People raise the tail of a robotic mower by the rear edge of an open well in its deck. That edge needs a visible, comfortable grip piece on top.

- Datum: middle of the well's rear edge, x to the tail, on the deck's surface.
- Well edge: straight to y = ±52, then slanting forward to (−18, ±74). The piece must follow it and not overhang it.
- Deck: falls about 0.13 mm per mm toward the tail; it bends steeply down at x = 28 in the middle, and this bend curves forward to x = 16 at y = ±86.
- Fixing: two pockets in the deck at (10, ±25), 7 mm across, floors 5.8 mm below the surface, with 2.9 mm tapping screws coming up from below.
- A thumb presses with up to 40 N anywhere on it.
- No screws visible; sun and rain.
- One per mower, 20,000 a year.

A thumb needs something to press against, so the piece stands about 5.5 mm above the deck, with sides that slope in to a narrower top. In plan it is a shallow bracket about 174 mm wide. It starts 1 mm behind the well's edge, follows both slants, and ends at x = 22, before the steep bend. Beyond y = ±60 its rear edge slants forward toward (4, ±88), because the bend curves forward there too.

It is a hollow shell with 2 mm walls, moulded in ASA for the sun. Two bosses, 6.2 mm across, stand on the pocket floors and take the screws from below, so the outside stays clean.

The lower edge follows the slope of the deck's middle at 0.3 mm distance. Where the deck falls away from that line, the gap grows to about 0.5 mm along the rear edge and 0.7 mm at the outer tips. The bosses therefore seat first and set the height. When a thumb presses far from them, the edge comes down on the deck and is held there.

The edges round the top are rounded to 1 mm, because sharp ones are not comfortable for a hand that lifts the mower.

The part in build123d (millimetres):

```python
"""Grip trim, drawn in the mower's coordinates: the brief's datum lies at (314, 0, 217.1), with x to the tail and z up."""

import functools
import math
from build123d import *

SHELL_WALL = 3
SEAM = 0.5  # gap between two panels
S = None  # a line that the surface flows past; a number is a crease, rounded over that many mm
TOP_ROWS = [
    [(-194, 0, 126), (-193, 62, 126), (-177, 100, 128), (-169, 118, 129), (-162, 133, 129), (-139.5, 159, 148)],
    [(-189, 0, 160), (-188, 61, 160), (-171, 100, 162), (-162, 118, 164), (-154, 132, 168), (-133.6, 159, 170)],
    [(-178, 0, 194), (-176, 60, 193), (-155, 100, 193), (-146, 117, 195), (-137, 129, 200), (-120.4, 159, 191)],
    [(-158, 0, 206), (-157, 59, 206), (-133, 99, 207), (-127, 116, 210), (-121, 130, 217), (-107, 159, 212)],
    [(-135, 0, 217), (-135, 59, 217), (-106, 98, 220), (-103, 116, 222), (-97, 130, 229), (-87, 159, 221)],
    [(-58, 0, 226), (-58, 83, 226), (-55, 100, 224), (-55, 117, 228), (-55, 130, 241), (-55, 159, 234)],
    [(20, 0, 231), (20, 83, 231), (20, 100, 229), (20, 118, 233), (20, 131, 251), (20, 159, 243)],
    [(84, 0, 231), (84, 83, 231), (84, 100, 231), (84, 119, 234), (84, 133, 249), (86, 159, 239)],
    [(112, 0, 231), (112, 83, 231), (112, 100, 231), (112, 119, 231), (112, 134, 236), (118, 159, 217)],
    [(124, 0, 230), (124, 83, 230), (124, 100, 230), (124, 119, 230), (124, 134, 230), (134, 160, 200)],
    [(200, 0, 228), (200, 83, 228), (200, 100, 228), (200, 117, 227), (200, 131, 226), (200, 160, 200)],
    [(266, 0, 223), (266, 83, 223), (266, 100, 223), (266, 114, 222), (266, 126, 221), (270, 150, 198)],
    [(342, 0, 213), (341, 64, 213), (330, 86, 214), (321, 99, 215), (310, 111, 216), (306, 136, 197)],
    [(354, 0, 195), (353, 60, 195), (346, 88, 195), (342, 98, 195), (338, 107, 196), (330, 118, 196)],
]
TOP_ALONG = [0, S, 9, S, 3, S, S, S, S, 5, S, S, 8, 0]
TOP_ACROSS = [S, 4, 4, 4, 3, 0]
BODY_ROWS = [
    [(-203, 0, 102), (-202, 0, 110), (-199, 0, 114), (-173, 0, 114), (-172, 0, 108)],
    [(-202, 65, 102), (-201, 59, 110), (-198, 56, 114), (-173, 50, 114), (-172, 49, 108)],
    [(-200, 83, 87), (-198, 67, 119), (-193, 64, 126), (-172, 57, 126), (-171, 56, 120)],
    [(-174, 133, 87), (-168, 135, 122), (-162, 133, 129), (-147, 120, 129), (-146, 119, 123)],
    [(-142, 176, 124), (-136, 173, 145), (-139, 159, 148), (-133, 140, 148), (-132, 138, 142)],
    [(-124, 176.8, 124), (-133, 172.4, 156), (-136, 159, 159), (-131, 140, 158), (-128, 137, 152)],
    [(-119, 174.7, 155), (-130, 171.7, 167), (-133, 159, 170), (-128, 140, 168), (-124, 137, 162)],
    [(-110, 173.4, 173), (-118, 170.5, 188), (-120, 159, 191), (-117, 140, 189), (-113, 137, 183)],
    [(-97, 172, 193), (-103, 169, 209), (-107, 159, 212), (-104, 140, 208), (-99, 137, 197)],
    [(-80, 171.6, 202), (-84, 168.6, 218), (-87, 159, 221), (-85, 140, 216), (-83, 132, 197)],
    [(-52, 171, 216), (-54, 168, 231), (-55, 159, 234), (-53, 140, 227), (-52, 124, 198.5)],
    [(20, 171, 224), (20, 168, 239), (20, 159, 243), (20, 140, 235), (20, 124, 198.5)],
    [(80, 171, 222), (84, 168, 235), (86, 159, 239), (84, 140, 231), (80, 124, 198.5)],
    [(107, 172, 201), (117, 170, 212), (118, 159, 217), (114, 140, 212), (108, 132, 197)],
    [(121, 174, 172), (132, 172, 186), (134, 160, 200), (132, 140, 200), (130, 137, 194)],
    [(129, 177.2, 114), (143, 175.3, 136), (146, 160, 200), (146, 136, 200), (146, 135, 194)],
    [(152, 177.3, 119), (156, 174.4, 138), (158, 160, 200), (158, 134, 200), (158, 133, 194)],
    [(205, 175, 131), (204, 172, 146), (200, 160, 200), (197, 130, 200), (197, 129, 194)],
    [(273, 161, 149), (272, 158, 162), (270, 150, 198), (262, 124, 198), (262, 123, 192)],
    [(314, 143, 158), (312, 141, 170), (306, 136, 197), (293, 112, 197), (292, 111, 191)],
    [(341, 123, 163), (338, 122, 174), (330, 118, 196), (311, 100, 196), (310, 99, 190)],
    [(357, 90, 168), (354, 89, 177), (346, 88, 195), (322, 80, 195), (321, 79, 189)],
    [(362, 60, 171), (360, 60, 179), (353, 60, 195), (327, 55, 195), (326, 55, 189)],
    [(364, 0, 172), (362, 0, 180), (354, 0, 195), (328, 0, 195), (327, 0, 189)],
]
BODY_ALONG = [0, 2, 2, 4, 0, 0, S, 8, S, 5, S, S, S, S, 5, 0, 0, S, S, 8, 3, S, S, 0]
GRIP_FOOT = [(297, -76), (315, -53), (315, 53), (297, 76), (318, 88), (336, 60), (336, -60), (318, -88)]
GRIP_TOP = [(302, -72), (317, -54), (317, 54), (302, 72), (313, 79), (330, 58), (330, -58), (313, -79)]
GRIP_CROWN = ((317, 222.5), (330, 220.5))
GRIP_SCREWS = [(324, -25), (324, 25)]
TRIM_WALL = 2
DRAFT = math.tan(math.radians(0.6))
THREADS = {2.9: (6.2, 2.45, 3.3, 5.5, 2.4), 3.5: (7.4, 2.95, 3.9, 6.6, 2.9), 4.2: (9, 3.55, 4.6, 8, 3.5)}


def mirrored(point):
    return (point[0], -point[1], point[2])


def rounded(lines, creases):
    """Control points of lines whose corners are rounded alike, and the first and last index of each arc or straight."""
    out, spans = [[line[0]] for line in lines], []
    for k in range(len(creases) - 1):
        length = sum((line[k + 1] - line[k]).length for line in lines) / len(lines)
        first, last = (S if c is S else min(c / length, 0.4) for c in creases[k:k + 2])
        steps = [first if first is not S else 0.5 if last is S else 1 - last] if first != 0 else []
        count = len(out[0])
        if steps:
            spans.append((count - 2, count))
        if S not in (first, last):
            steps.append(1 - last)
            spans.append((count + len(steps) - 2, count + len(steps) - 1))
        for points, line in zip(out, lines):
            points += [line[k] + (line[k + 1] - line[k]) * t for t in steps + [1] * (last != 0)]
    return out, spans


def panel(rows, along, across, wall, rim=None, inside=None):
    """A wall under the surface that rows of points span. rim(row, column) may give the way in which the wall's edge runs inward at a point.
    inside rounds the creases across its back, where they differ from those of its face."""
    outer = [[Vector(p) for p in row] for row in rows]
    ring, n, m = (outer[0][0] - outer[-1][0]).length < 1e-6, len(outer), len(outer[0])

    def sunk(i, j):
        here = outer[i][j]
        ahead = [(s, outer[(i + s) % (n - 1) if ring else i + s][j]) for s in (-1, 1) if ring or 0 <= i + s < n]
        aside = [(s, outer[i][j + s]) for s in (-1, 1) if 0 <= j + s < m]
        normals = [((a - here) * s).cross((b - here) * t).normalized() for s, a in ahead for t, b in aside]
        mean = sum(normals, Vector()).normalized()
        way = Vector(rim(i, j) or mean).normalized() if rim else mean
        lean = sum(way.dot(v) for v in normals) / len(normals)
        return here - way * (wall / math.copysign(max(abs(lean), 0.6), lean))

    def net(points, creases):
        lines, wide = rounded(points, creases)
        columns, long = rounded(list(zip(*lines)), along)
        return columns, wide, long

    (face, wide, long), (back, behind, _) = net(outer, across), net([[sunk(i, j) for j in range(m)] for i in range(n)], inside or across)
    patches = [[column[c:d + 1] for column in side[a:b + 1]] for side, spans in ((face, wide), (back, behind)) for a, b in spans for c, d in long]
    patches += [[side[k][c:d + 1] for side in (face, back)] for k in (0, -1) for c, d in long]
    patches += [[[column[k] for column in side[a:b + 1]] for side in (face, back)] for k in (0, -1) for a, b in wide if not ring]
    return Solid(Shell([Face.make_bezier_surface(p) for p in patches]))


def across_both(rows, across):
    """Rows that begin on the centre line, completed to the left."""
    return [[mirrored(p) for p in row[:0:-1]] + list(row) for row in rows], across[:0:-1] + across


def round_both(rows, along, way=1):
    """Stations that begin on the centre line, completed to the left; they run counter-clockwise (way -1 if they begin at the nose)."""
    return ([[mirrored(p) for p in row] for row in rows[:0:-1]] + list(rows))[::way], along[:0:-1] + along


def raised(rows, by):
    return [[(x, y, z + by) for x, y, z in row] for row in rows]


def pierce(shape, start, way):
    """Where a line from start first meets the shape, and the surface's normal there."""
    ahead = [(p, n) for p, n in shape.find_intersection_points(Axis(start, way)) if (p - Vector(start)).dot(Vector(way)) > 0]
    return min(ahead, key=lambda hit: (hit[0] - Vector(start)).length)


def rooted(solid, shape, start, way, wall):
    """The solid, cut off in the middle of the wall that a line from start meets."""
    point, normal = pierce(shape, start, way)
    return solid.split(Plane(point - normal * wall / 2, z_dir=normal))


def outline(points, r, inset=0.0):
    """A counter-clockwise outline, moved inward by inset."""
    corners, arcs = [Vector(p) for p in points], []
    for a, b, c in zip(corners[-1:] + corners, corners, corners[1:] + corners[:1]):
        u, v = (b - a).normalized(), (c - b).normalized()
        turn = math.atan2(u.cross(v).Z, u.dot(v))
        left = Vector(0, 0, 1).cross(u + v).normalized()
        tip, radius = b + left * (inset / math.cos(turn / 2)), math.copysign(max(r - inset * math.copysign(1, turn), 0.5), turn)
        leg = radius * math.tan(turn / 2)
        arcs.append((tip - u * leg, tip + left * (radius / math.cos(turn / 2) - radius), tip + v * leg))
    return Wire([e for a, b in zip(arcs, arcs[1:] + arcs[:1]) for e in (Edge.make_three_point_arc(*a), Edge.make_line(a[2], b[0]))])


def turned(*profile):
    """A profile (r, z) revolved about Z; a third number rounds that corner."""
    face = Face(Wire.make_polygon([(r, 0, z) for r, z, *_ in profile]))
    for r, z, radius in (point for point in profile if len(point) == 3):
        face = face.fillet_2d(radius, face.vertices().sort_by_distance((r, 0, z))[:1])
    return Solid.revolve(face, 360, Axis.Z)


def peg(d, root, tip, draft=DRAFT):
    """A boss or core pin along Z, d across at its tip."""
    return turned((0, root), (d / 2 + abs(tip - root) * draft, root), (d / 2, tip), (0, tip))


def core_pin(d, mouth, floor):
    """A moulded hole, d across at its mouth."""
    return peg(d - 2 * abs(floor - mouth) * DRAFT, mouth, floor)


def facing(point, way):
    """The place of something whose Z points along way."""
    return Plane(point, z_dir=way).location


UP = (0, 0, 1)
DOWN = (0, 0, -1)


@functools.cache
def top_skin():
    rows, across = across_both(raised(TOP_ROWS, SEAM), TOP_ACROSS)
    stations, _ = round_both(BODY_ROWS, BODY_ALONG)

    def rim(i, j):  # the edge lies on the ledge of the panel below, BODY_ROWS
        if i in (0, len(rows) - 1) or j in (0, len(across) - 1):
            near = min(stations, key=lambda row: math.dist(row[2], rows[i][j]))
            return Vector(near[2]) - Vector(near[3])

    return panel(rows, TOP_ALONG, across, SHELL_WALL, rim)


@functools.cache
def deck(x, y=0):
    return pierce(top_skin(), (x, y, 300), DOWN)[0].Z


@functools.cache
def under_deck(gap):
    """All that lies below the middle of the deck, and gap above it."""
    (line,), spans = rounded([[Vector(row[0]) + (0, -100, SEAM + gap) for row in TOP_ROWS]], TOP_ALONG)
    edges = [Edge.make_bezier(*line[a:b + 1]) for a, b in spans]
    return Solid.extrude(Face(Wire(edges + [Edge.make_line(line[-1], line[0])])), (0, 200, 0))


def trim_seat(x, y):
    """The end of a trim piece's boss, on the floor of its pocket in the deck."""
    return round(deck(x, y)) - 6


def bosses(skin, places, way, size, wall):
    """Screw bosses that run from their ends at places along way into a panel: what to add, and what to cut."""
    d, pilot = THREADS[size][:2]
    posts = [rooted(facing(p, way) * peg(d, 70, 0), skin, p, way, wall) for p in places]
    return posts, [facing(p, way) * core_pin(pilot, -1, (pierce(skin, p, way)[0] - Vector(p)).length - 1) for p in places]


def add_all(*features):
    add([solid for plus, _ in features for solid in plus])
    add([solid for _, minus in features for solid in minus], mode=Mode.SUBTRACT)


def blister(foot, top, crown, r, wall=0.0):
    """A low faceted boss from an outline just under the deck to one on a slanted top; with wall, the room inside it."""
    (x0, z0), (x1, z1) = sorted(crown)
    plane = lambda x, z: Plane((x, 0, z), x_dir=(x1 - x0, 0, z1 - z0), z_dir=(z0 - z1, 0, x1 - x0)) * Pos(-x, 0)
    return Solid.make_loft([plane(x0, deck(x0) - 3) * outline(foot, r, wall - 0.2), plane(x0, deck(x0) + 1.5 - wall / 2) * outline(foot, r, wall),
                            plane(x0, z0 - wall) * outline(top, r, wall * 0.6)], ruled=True)


shape = (GRIP_FOOT[::-1], GRIP_TOP[::-1], GRIP_CROWN, 3)
block = blister(*shape)
top = block.faces().sort_by(SortBy.AREA)[-2]  # only the foot's face is larger
with BuildPart() as grip:
    add(block.fillet(1, top.edges()))  # no sharp edge under the hand
    add([blister(*shape, TRIM_WALL), under_deck(0.3)], mode=Mode.SUBTRACT)
    add_all(bosses(grip.part, [(x, y, trim_seat(x, y)) for x, y in GRIP_SCREWS], UP, 2.9, TRIM_WALL))

result = grip.part
```
